Two flat grates carry the pot above a stove's exhaust. Your part holds them on the chimney's top plate. x runs right and y rearward from the middle, z up from that plate.

- The exhaust leaves through an opening 114 × 30 in the plate and needs a free way out under the pot.
- Two M4 studs stand at x ±64.5, 8 high. Thumb nuts 11 across go on them.
- The handle's pivot screws reach inward to x ±72.5.
- The grates are 2 thick with their tops at z 14. Each spans y 20 to 55, front and rear, and has a slot 138 long whose outer edge is at y 46.5. They can be joined at that edge.

Allow 50 N for the pot, shared by both grates and acting at their outer edges. The plate reaches about 300 °C. The support comes off by hand for cleaning. 1,000 a year.

One sheet can be both the ring on the chimney and the four arms to the grates. I use 2 mm stainless 304, which keeps enough strength at 300 °C; it is laser cut, folded and painted black.

The ring is 140 × 43 with the same 114 × 30 opening as the plate, so it doesn't choke the exhaust. Its ends reach x ±70, under the thumb nuts and clear of the pivot screws. Two 4.5 holes drop over the studs.

Four stays, 13 wide, rise at 28 degrees into the grates' slots. Their tips end level with the grates' tops and meet the slots' outer edges, where they are welded. They splay from x ±33.5 to ±44, which spreads the support under wide pans. Each carries 12.5 N at 32.5 from its root: 406 / 8.7 = 47 MPa. The ring's 6.5 wide strips twist at about 60 MPa.

The part in CadQuery (millimetres):

```python
"""Pot support."""

from math import cos, radians, sin
import cadquery as cq

PLATE = 2
M4_CLEAR = 4.5
SHELL_CUT = 13
SHELL_TOP = 175
FLUE = (114, 30, 8)
NUT_D = 11
HEIGHT, STUD_X = 191, 64.5
WING_SLOT = (138, 18, 2.5)
WING_Y = 37.5
STAY_W, STAY_ROOT_X, STAY_TIP_X, STAY_ANGLE = 13, 33.5, 44, 28
SUPPORT_Z = SHELL_TOP + PLATE
SIDES = (-1, 1)
STUDS = [(s * STUD_X, 0) for s in SIDES]


def corners(x, y, cut):
    """An oblong with cut corners, anticlockwise from the rear of its left side."""
    return [(-x, y - cut), (-x, cut - y), (cut - x, -y), (x - cut, -y), (x, cut - y), (x, y - cut), (x - cut, y), (cut - x, y)]


def flange(t, width, angle, outline):
    """A bend that rises from a sheet's edge along x, and the flat outline that follows it."""
    a = radians(angle)
    bend = cq.Workplane("XZ").center(0, t / 2).rect(width, t).revolve(angle, (0, 1.5 * t), (1, 1.5 * t))
    plane = cq.Plane(origin=(0, 2 * t * sin(a), 2 * t * (1 - cos(a))), xDir=(1, 0, 0), normal=(0, -sin(a), cos(a)))
    return bend.union(cq.Workplane(plane).polyline(outline).close().extrude(t))


slope = radians(STAY_ANGLE)
rise = HEIGHT - SUPPORT_Z - 2 * PLATE + PLATE * cos(slope)
length = rise / sin(slope)
root = WING_Y + WING_SLOT[1] / 2 - 2 * PLATE * sin(slope) - length * cos(slope)

flue = cq.Workplane("XY").rect(FLUE[0], FLUE[1]).extrude(PLATE).edges("|Z").fillet(FLUE[2])
support = (
    cq.Workplane("XY")
    .polyline(corners(STUD_X + NUT_D / 2, root - 1, SHELL_CUT))
    .close()
    .extrude(PLATE)
    .edges("|Z")
    .fillet(4)
    .union(cq.Workplane("XY").rarray(2 * STAY_ROOT_X, 1, 2, 1).rect(STAY_W, 2 * root).extrude(PLATE))
    .cut(flue)
    .cut(cq.Workplane("XY").pushPoints(STUDS).circle(M4_CLEAR / 2).extrude(PLATE))
)
for s in SIDES:
    splay = s * (STAY_TIP_X - STAY_ROOT_X)
    outline = [(-STAY_W / 2, 0), (STAY_W / 2, 0), (splay + STAY_W / 2, length), (splay - STAY_W / 2, length)]
    stay = flange(PLATE, STAY_W, STAY_ANGLE, outline).translate((s * STAY_ROOT_X, root, 0))
    support = support.union(stay).union(stay.rotate((0, 0, 0), (0, 0, 1), 180))

result = support
```
